This part joins a free-swivelling front wheel to a robot mower and drops 8 mm when the nose is lifted, which a sensor magnet on its top end reports. With the swivel axis as datum and heights from the ground, it turns and slides in a bore from 103 to 133 mm, which is 10.2 mm wide at its narrowest and opens to 10.4 mm at its foot and 10.6 mm at its top, passes its load up into the bore's lower rim through a washer 2 mm thick, and carries the magnet, on a 1 mm washer, at 141 mm; the wheel, 78 mm across with sides 23.5 mm from its middle plane, trails by 15 mm with its axle 39 mm up, on two bearings of 10 mm bore that end 18 mm to either side of that plane. A sleeve 5 mm long, glued onto the stem between one bearing and the first bend, keeps the wheel from sliding toward the bend. It must bear 82 N upward and 96 N backward at the wheel's centre, in mud and wet grass, and 120,000 are needed a year.

One bent rod can be wheel axle, fork and swivel pin at once. It is 10 mm stainless, which fits the bearings and the bore without turning. From the wheel it runs to one side, rises 33 mm from the middle plane, crosses over and goes up the swivel axis. That leaves 4.5 mm beside the wheel and 4 mm above it.

Both loads together bend it most where it enters the bore: 96 × 64 + 82 × 15 = 7,400 N mm, or 75 MPa. The 3 mm hole for the pin that carries the washer lies just below. It is drilled across the way of travel, along the neutral axis, where it costs under 5 % of the stiffness. Turned by 90° it would cost about half.

Both ends are tapped M4, for the wheel's retaining screw and the magnet's. The bends have a 10 mm radius on the middle line, so the outer fibres stretch by about half. This needs a ductile rod, and has to be proved at the bender.

The model, in FreeCAD:

```python
"""Caster stem."""

import FreeCAD as App
import Part
from FreeCAD import Vector
import math

CASTER_R = 39
TRAIL, CASTER_DROP = 15, 8
STEM_D, STEM_BEND, STEM_LEG, STEM_KNEE, STEM_TOP = 10, 10, 33, 87, 141
CASTER_HUB = 18
STEM_END = CASTER_HUB + 0.2
BUSH_Z = (103, STEM_TOP - CASTER_DROP)
THRUST_WASHER = (10.5, 20, 2)
STEM_PIN = (3, 18)
STEM_PIN_Z = BUSH_Z[0] - THRUST_WASHER[2] - STEM_PIN[0] / 2


def stem_path():
    """From the wheel's outer side, up past its inner side and over it to the swivel axis."""
    return [
        Vector(-TRAIL, -STEM_END, CASTER_R),
        Vector(-TRAIL, STEM_LEG, CASTER_R),
        Vector(-TRAIL, STEM_LEG, STEM_KNEE),
        Vector(0, 0, STEM_KNEE),
        Vector(0, 0, STEM_TOP),
    ]


def bent_wire(points, radius):
    """A wire along the points, with its square corners rounded."""
    edges = []
    start = points[0]
    for before, corner, after in zip(points, points[1:], points[2:]):
        back = (before - corner).normalize()
        ahead = (after - corner).normalize()
        arc_start = corner + back * radius
        arc_middle = corner + (back + ahead) * (radius * (1 - math.sqrt(0.5)))
        arc_end = corner + ahead * radius
        edges.append(Part.LineSegment(start, arc_start).toShape())
        edges.append(Part.Arc(arc_start, arc_middle, arc_end).toShape())
        start = arc_end
    edges.append(Part.LineSegment(start, points[-1]).toShape())
    return Part.Wire(edges)


points = stem_path()
path = bent_wire(points, STEM_BEND)
profile = Part.Wire([Part.makeCircle(STEM_D / 2, points[0], Vector(0, 1, 0))])
stem = path.makePipeShell([profile], True, False)

for end, way in ((points[-1], Vector(0, 0, -1)), (points[0], Vector(0, 1, 0))):
    stem = stem.cut(Part.makeCylinder(4 / 2, 10, end, way))
    stem = stem.cut(Part.makeCylinder(3.3 / 2, 11.5, end, way))

# across the way of travel, where a knock bends the stem least
stem = stem.cut(Part.makeCylinder(STEM_PIN[0] / 2, 2 * STEM_D, Vector(0, -STEM_D, STEM_PIN_Z), Vector(0, 1, 0)))

result = stem
Part.show(result)
```
